At each corner of a window cleaning robot a sprung feeler rides on the glass, and drops when the glass ends. Design the feeler. It slides over wet glass at 104 mm/s and must be pushed back in when the robot returns over the edge.

Heights are from the glass, along the feeler's axis, away from the glass. A fixed nylon sleeve has a bore of 14.1 mm at height 4.8, narrowing to 13.96 at 11.5, where a shoulder ends the inward stroke. Above it lies a spring room of 7.1 mm, then from 18.5 to 26.2 a guide bore of 4.4 mm.

The spring is 6.4 mm outside, of 0.4 mm wire. It bears on the ledge at 18.5 and pushes with about 0.8 N at 18.6 mm length, and harder when it is shorter. A flag, 1.6 mm thick, is held on the feeler's top by a 2 x 6 mm screw and rests on a face at height 27. Dropped, the tip stands at -2.5; full stroke is 4 mm. 400,000 a year.

Acetal slides on glass and nylon without grease and hardly swells in water. The piece is injection-moulded, and the cavity for its tip is polished, so that it doesn't scratch the pane.

The tip is a dome 13.9 mm across and 4 mm high. With the feeler dropped by 2.5 mm, the glass' edge meets it at 46 degrees, so the returning pane lifts it instead of catching.

A skirt round the dome slides in the sleeve. Its rim meets the shoulder after 4 mm, which is the inward stop. A thin stem runs up the middle through the guide bore, so the feeler is guided at two places far apart and can't tilt and jam. The spring stands in the hollow round the stem, on a seat 2.4 mm above the tip, where it has its 18.6 mm.

The stem ends at height 27 when dropped, level with the flag's rest. Its 1.65 mm hole is 5.5 mm deep; the screw reaches 4.4 mm in.

The part in CadQuery (millimetres):

```python
"""Plunger. Feels for the edge of the glass; z = 0 at the dome's tip."""

import math
import cadquery as cq

FINE_DRAFT = 0.6
SMALL_PILOT_D = 1.6
DOME_D = 13.9
DOME_HEIGHT = 4.0
SKIRT_TOP = 10.0
DROP = 2.5
STEM_D = 4.0
HUB_TOP = 27.0
SPRING_D = 6.4
SPRING_SEAT = 2.4


def revolved(points):
    """Points are (radius, z)."""
    return cq.Workplane("XZ").polyline(points).close().revolve(360, (0, 0, 0), (0, 1, 0))


def bore(diameter, z0, z1, draft=0.0, lead_in=0.0):
    """A hole from its mouth on z0."""
    r, way = diameter / 2, math.copysign(1, z1 - z0)
    mouth = [(r + lead_in, z0), (r, z0 + way * lead_in)] if lead_in else [(r, z0)]
    return revolved([(0, z0), *mouth, (r - abs(z1 - z0) * math.tan(math.radians(draft)), z1), (0, z1)])


r, top = DOME_D / 2, HUB_TOP + DROP
dome_r = (r * r + DOME_HEIGHT**2) / (2 * DOME_HEIGHT)
half_angle = math.asin(r / dome_r) / 2

result = (
    cq.Workplane("XZ")
    .moveTo(0, 0)
    .threePointArc(
        (dome_r * math.sin(half_angle), dome_r * (1 - math.cos(half_angle))),
        (r, DOME_HEIGHT),
    )
    .lineTo(r - 0.15, SKIRT_TOP)
    .lineTo(r - 1.2, SKIRT_TOP)
    .lineTo(r - 1.3, DOME_HEIGHT + 0.5)
    .lineTo(SPRING_D / 2 + 0.3, SPRING_SEAT)
    .lineTo(STEM_D / 2 + 0.2, SPRING_SEAT)
    .lineTo(STEM_D / 2 - 0.08, top - 0.3)
    .lineTo(STEM_D / 2 - 0.3, top)
    .lineTo(0, top)
    .close()
    .revolve(360, (0, 0, 0), (0, 1, 0))
    .cut(bore(SMALL_PILOT_D + 0.05, top, top - 5.5, FINE_DRAFT, 0.2))
)
```
